A vehicle's bumper slides back by 50 mm on ball bushings, and this rod is the track they run on. The bushings are of size KH1630, with a 16 mm bore and 30 mm length; the rod is held between two parallel steel walls, 252 mm apart inside and 5 mm thick, each with a 9 mm hole on the rod's axis. One rod may have to take a sideways push of 100 N at mid-length; it sits 72 mm above a warehouse floor, and 1,600 are needed a year.

Balls rolling on soft steel would dent it, so the rod is ground shaft with a hard skin, 16 mm across to suit the bushings. It is cut to 252 mm, the full distance between the walls, so that tightening its screws also spaces them.

The skin resists a tap but the core is soft, so each end gets an M8 thread, 16 mm deep, in the middle. Screws through the 9 mm holes leave the rod free to line up with its bushings first. There are no grooves or flats, and only a 0.5 mm lead-in at each end, which eases the rod past the balls.

A push of 100 N at mid-length gives 100 x 252 / 4 = 6.3 N m, or 16 MPa in a 16 mm bar. The bushings set the diameter, not strength.

The part in FreeCAD (millimetres):

```python
"""Bumper rod."""

import math

import FreeCAD as App
import Part
from FreeCAD import Vector

LEAD_IN = 0.5
PITCH = {3: 0.5, 4: 0.7, 5: 0.8, 6: 1, 8: 1.25, 10: 1.5, 12: 1.75}  # ISO 261 coarse threads
BUMPER_TRAVEL = 50
SLIDER_L = 200
ROD_D = 16
BUSH_PROUD = 1
ROD_L = SLIDER_L + 2 * BUSH_PROUD + BUMPER_TRAVEL


def turned(diameter, length, lead=LEAD_IN):
    """A round body along Z, with a lead-in on each outer corner."""
    body = Part.makeCylinder(diameter / 2, length)
    rims = [e for e in body.Edges if isinstance(e.Curve, Part.Circle)]
    return body.makeChamfer(lead, rims)


def tapped(part, size, depth, mouth, along):
    """Cuts a blind tapped hole, with its core hole three pitches deeper."""
    core, drilled = (size - PITCH[size]) / 2, depth + 3 * PITCH[size]
    thread = Part.makeCylinder(size / 2, depth, mouth, along)
    drill = Part.makeCylinder(core, drilled, mouth, along)
    tip = Part.makeCone(core, 0, core * math.tan(math.radians(31)), mouth + along * drilled, along)
    return part.cut(thread.multiFuse([drill, tip]).removeSplitter())


def make_bumper_rod():
    part = turned(ROD_D, ROD_L)
    part = tapped(part, 8, 16, Vector(0, 0, 0), Vector(0, 0, 1))
    part = tapped(part, 8, 16, Vector(0, 0, ROD_L), Vector(0, 0, -1))
    return part.removeSplitter()


result = make_bumper_rod()
Part.show(result)
```
